Inside a pH electrode, a tube must keep the buffer behind the glass bulb apart from the salt solution round it. Heights are from the underside of the electrode's head. The outer shaft, of soda-lime glass, has a 10 mm bore that narrows from -108.3 to 7.4 mm at -111.5; the tube goes in from above and is fused to it there. At the top it passes a 5.4 mm hole, then a rubber bung with a 4.7 mm bore from 18.5 to 20.5, and ends in resin poured up to 27. A silver coil, 5.5 mm inside, surrounds it from -102.6 to -104.6. Within, a 0.5 mm wire runs along the axis, and a 3.4 mm brass tube comes down to -34. Below that, but above -50, the wire will be sealed in with a few drops of resin after the buffer is filled in. Make 3,000 a year.

The tube is soda-lime glass like the shaft, so both shrink alike after fusing. It is drawn tubing, 5 mm across with a 0.7 mm wall; the 3.6 mm bore takes the brass tube, and the outside fits the bung with 0.3 mm of squeeze.

On the glass lathe the lower end is flared to 9.6 mm. That passes the 10 mm bore with 0.4 mm of play and meets the narrowing neck, where the flame closes the joint.

At -40 the tube is drawn in to a waist, 3.4 mm outside and 1 mm inside over 5 mm. Round the wire this leaves a gap of 0.25 mm, so a few microlitres of resin fill it and stay there. The waist is formed first, because no flame reaches it inside the shaft.

The top ends at 23 mm, above the bung and well inside the resin. The tube is annealed after forming and again after fusing.

The part in build123d (millimetres):

```python
"""Inner tube."""

from build123d import *

TUBE_D = 5
TUBE_WALL = 0.7
TUBE_END = -109.3
TUBE_TOP = 23
TUBE_R, TUBE_BORE_R, FLARE_R = TUBE_D / 2, TUBE_D / 2 - TUBE_WALL, 4.8  # the flare passes the shaft's bore with 0.4 of play and seats in its neck
PINCH_Z, PINCH_R, PINCH_BORE, PINCH_L = -40, 1.7, 1, 5  # a waist in the inner tube, well under the electrolyte's level, in which the lead-through is potted
TUBE_OUTER = [(FLARE_R - 0.2, TUBE_END), (FLARE_R, TUBE_END + 0.5), (FLARE_R, -106.6, 1.2), (TUBE_R, -104.8, 1),
              (TUBE_R, PINCH_Z - 6, 4), (PINCH_R, PINCH_Z - 2, 4), (PINCH_R, PINCH_Z + 2, 4), (TUBE_R, PINCH_Z + 6, 4), (TUBE_R, TUBE_TOP)]
TUBE_INNER = [(3.9, TUBE_END), (FLARE_R - TUBE_WALL, -107, 0.7), (TUBE_BORE_R, -105.2, 1.7),
              (TUBE_BORE_R, PINCH_Z - 6, 4), (PINCH_BORE / 2, PINCH_Z - PINCH_L / 2), (PINCH_BORE / 2, PINCH_Z + PINCH_L / 2),
              (TUBE_BORE_R, PINCH_Z + 6, 4), (TUBE_BORE_R, TUBE_TOP)]


def rounded(corners):
    """A face through corners (x, y) or (x, y, radius)."""
    with BuildSketch() as face:
        Polygon(*[corner[:2] for corner in corners], align=None)
        for x, y, radius in (corner for corner in corners if len(corner) == 3):
            fillet(face.vertices().sort_by_distance((x, y, 0))[0], radius)
    return face.sketch


corners = TUBE_OUTER + TUBE_INNER[::-1]

with BuildPart() as body:
    with BuildSketch(Plane.XZ):
        add(rounded(corners))
    revolve(axis=Axis.Z)

result = body.part
```
